Items of up to 200 x 160 mm and 3 kg ride on this tray from a glove box's transfer chamber into its workspace, and must neither slide off nor stand on screw heads. It rests on two crosswise carriers, each 12 mm thick with M4 threads 60 mm either side of the centreline; taking the middle of the front carrier as datum, the rear one is 74 mm behind, and the tray has room for 155 mm ahead, 100 mm behind and 190 mm of width. A loose link pin in the front carrier, 30 mm off the centreline, ends 0.4 mm below the tray and must be kept in by it; the full 30 N may stand on the leading edge, the temperature runs from -20 to +70 °C, and 200 trays are needed a year.

The tray reaches far beyond its front support, so bending there decides its thickness. I use 8 mm acrylic, 244 x 186 mm, with its leading edge 154 mm ahead of the front carrier.

A well 2.5 mm deep leaves a rim 5 mm wide that stops items from sliding off. The well measures 234 x 176 mm, so a 200 x 160 mm item lies flat. Its floor is 5.5 mm thick. At the front screws the section modulus is about 540 mm³, and the stress 30 × 154 / 540 = 9 MPa, low for acrylic.

Four 4.5 mm holes match the carriers. Counterbores 2.5 mm deep sink button heads of 2.2 mm below the floor and leave 3 mm under them. The underside is flat and covers the link pin.

A router cuts the tray from sheet. The well's corners have a 10 mm radius for the cutter, and the outer 15 mm radius keeps the rim even.

The part in CadQuery (millimetres):

```python
"""Tray. The origin is the middle of its underside; the leading edge is towards -X, and the middle of the front carrier is at X = 32."""

import math
import cadquery as cq

CORE = 20
LIP = 12
DOOR_T = 12
FACE = CORE + LIP
THICK = 5
SPONGE_SET = 2
CH_L = 290
CH_D = 260
JAMB_FACE = -(2 * SPONGE_SET + THICK + DOOR_T)
GAP = 3
DOOR_HINGE_KNUCKLE = 8
CLEAR_M4 = 4.5
HEAD_M4 = 8.5
RODS = (-60, 60)
CARRIER_T = 12
TRAY_L = 244
TRAY_W = 186
TRAY_T = 8
TRAY_X = 144
TRAY_RIM = 5
TRAY_WELL = 2.5
TRAY_SINK = 2.5
TRAY_R = 15
CRANK_OUT = 8
LINK_OFF = 30
OVERRUN = 2  # free behind the rear carrier, so that it never keeps the door between chamber and workspace, which drives the tray, from shutting
HINGE_X, HINGE_Y = JAMB_FACE - GAP / 2, CH_D + DOOR_HINGE_KNUCKLE / 2
LINK_Y = CH_D / 2 + LINK_OFF
CRANK_X = HINGE_X + CRANK_OUT
PIN_OUT = FACE + CARRIER_T / 2  # from the chamber's inner end to the middle of the front carrier, when the tray is fully out
LINK_OPEN = (PIN_OUT - HINGE_X + HINGE_Y - LINK_Y, HINGE_Y - CRANK_OUT - LINK_Y)
LINK_L = math.hypot(*LINK_OPEN)
CARRIERS_X = (CRANK_X + LINK_L, CH_L - PIN_OUT - OVERRUN)
TRAY_SCREWS = [(x - TRAY_X, y) for x in CARRIERS_X for y in RODS]

well = (
    cq.Workplane("XY", origin=(0, 0, TRAY_T - TRAY_WELL))
    .rect(TRAY_L - 2 * TRAY_RIM, TRAY_W - 2 * TRAY_RIM)
    .extrude(TRAY_WELL)
    .edges("|Z")
    .fillet(TRAY_R - TRAY_RIM)
)

result = (
    cq.Workplane("XY")
    .rect(TRAY_L, TRAY_W)
    .extrude(TRAY_T)
    .edges("|Z")
    .fillet(TRAY_R)
    .cut(well)
    .copyWorkplane(cq.Workplane("XY", origin=(0, 0, TRAY_T - TRAY_WELL)))
    .pushPoints(TRAY_SCREWS)
    .cboreHole(CLEAR_M4, HEAD_M4, TRAY_SINK)  # ISO 7380 M4
)
```
